- Turns and carries a 550 mm chuck with one end of a 3 t shaft.
- Datum: the face that the chuck seats on; z runs to the rear.
- Chuck: recess 200 mm across and 8 deep, four M16 screws on a 168 circle.
- Shaft seal 120 mm, between z 30 and 48.
- Two taper roller bearings of 100 mm bore, 32 wide; their outer faces are at z 48 and 203. A sealing ring, 0.5 thick where it is clamped, lies between the rear one and the gear.
- Gear: bore 100.02, from z 203.5 to 253.5, with a key 28 x 16 x 45. A nut M95 x 2, 22 thick, behind it preloads the bearings.
- Loads: 15 kN down at z -126; 3 kN m peak torque; up to 30 rpm.
- The lathe takes 300 mm.
- 24 a year.

Everything has to fit on a piece the lathe can hold, so the spindle ends right behind its nut, at 278 mm. It is turned solid, and ground where bearings, gear and seal run.

The front flange is 30 mm thick, and its rim is itself the 200 mm spigot for the chuck. The 120 mm seal track ends in a shoulder at z 48. From there the nut clamps bearings and gear in one stack.

Bending is mild. At the middle of the front bearing, 15 kN x 190 mm = 2.85 kN m gives 29 MPa in the 100 mm section. The key is harder on it: 3 kN m is 60 kN at the surface, about 240 MPa on the flank of the seat. Mild steel would yield there, so I choose 42CrMo4. The key seat runs out through the thread, where a cutter leaves freely.

The part in FreeCAD (millimetres):

```python
"""Spindle."""

import math
import FreeCAD as App
import Part
from FreeCAD import Vector

HEAD_X = 4380
HEAD_STEP_X = 105
CHUCK_SPIGOT = 200
CHUCK_CIRCLE = 168
SPINDLE_X, SPINDLE_L = 4357, 278  # the lathe takes 300, so the bearing span is short
SPINDLE_D, SPINDLE_SEAL_D, SPINDLE_THREAD, SPINDLE_KEY = 100, 120, (95, 2), (28, 16, 45)
NOSE_L = 80
NOSE_SPIGOT_L = 75
GEAR_W = 40
GEAR_HUB = 10
SHIELD_T = 0.5


def polar(r, degrees):
    return r * math.cos(math.radians(degrees)), r * math.sin(math.radians(degrees))


def ring(n, circle, z=0):
    """Places on a bolt circle."""
    return [Vector(*polar(circle / 2, 180 / n + 360 * k / n), z) for k in range(n)]


def profile(points):
    """Half section (r, z) of a round piece."""
    points = [Vector(r, 0, z) for r, z in points]
    return Part.Face(Part.makePolygon(points + points[:1]))


def broken(points, c=0.5):
    """A half section with a lead-in chamfer on every square outside corner."""
    turn = math.copysign(1, sum(a[0] * b[1] - b[0] * a[1] for a, b in zip(points, points[1:] + points[:1])))
    out = []
    for a, p, b in zip(points[-1:] + points[:-1], points, points[1:] + points[:1]):
        corner = Vector(*p, 0)
        u, v = Vector(*a, 0) - corner, Vector(*b, 0) - corner
        square = p[0] > 0 and abs(u.dot(v)) < 1e-6 and min(u.Length, v.Length) > 2.2 * c and turn * v.cross(u).z > 0
        if square:
            for w in (u, v):
                q = corner + w * (c / w.Length)
                out.append((q.x, q.y))
        else:
            out.append(p)
    return out


def key_seat(x, z0, z1, w, depth):
    """A round-ended slot along z, cut into a round of radius x from +x."""
    floor, r = x - depth, w / 2
    left, right = Vector(floor, -r, z0), Vector(floor, r, z0)
    end = Part.Arc(left, Vector(floor, 0, z0 - r), right).toShape()
    sides = Part.makePolygon([right, Vector(floor, r, z1), Vector(floor, -r, z1), left])
    return Part.Face(Part.Wire([end] + sides.Edges)).extrude(Vector(depth + 1, 0, 0))


NOSE_END = NOSE_L + NOSE_SPIGOT_L
SPINDLE_FLANGE_T, SPINDLE_SHOULDER = 30, HEAD_X + HEAD_STEP_X - NOSE_L - SPINDLE_X
SPINDLE_GEAR_Z = SPINDLE_SHOULDER + NOSE_END + SHIELD_T
SPINDLE_NUT_Z = SPINDLE_GEAR_Z + GEAR_HUB + GEAR_W
SPINDLE = broken([(0, 0), (CHUCK_SPIGOT / 2 - 0.02, 0), (CHUCK_SPIGOT / 2 - 0.02, SPINDLE_FLANGE_T), (SPINDLE_SEAL_D / 2, SPINDLE_FLANGE_T), (SPINDLE_SEAL_D / 2, SPINDLE_SHOULDER), (SPINDLE_D / 2, SPINDLE_SHOULDER),
                  (SPINDLE_D / 2, SPINDLE_NUT_Z - 5), (SPINDLE_THREAD[0] / 2, SPINDLE_NUT_Z - 5), (SPINDLE_THREAD[0] / 2, SPINDLE_L), (0, SPINDLE_L)], 1)
SPINDLE_KEY_Z = SPINDLE_GEAR_Z + 3 + SPINDLE_KEY[0] / 2  # the middle of the key's round end
SPINDLE_SEAT = (SPINDLE_KEY_Z, SPINDLE_L + 2, SPINDLE_KEY[0] - 0.04, 10)  # P9; it runs out through the thread


def make_spindle():
    part = profile(SPINDLE).revolve(Vector(0, 0, 0), Vector(0, 0, 1), 360)
    part = part.cut(key_seat(SPINDLE_D / 2, *SPINDLE_SEAT))
    holes = [Part.makeCylinder(16 / 2, SPINDLE_FLANGE_T + 2, place) for place in ring(4, CHUCK_CIRCLE, -1)]
    return part.cut(holes).removeSplitter()


result = make_spindle()
Part.show(result)
```
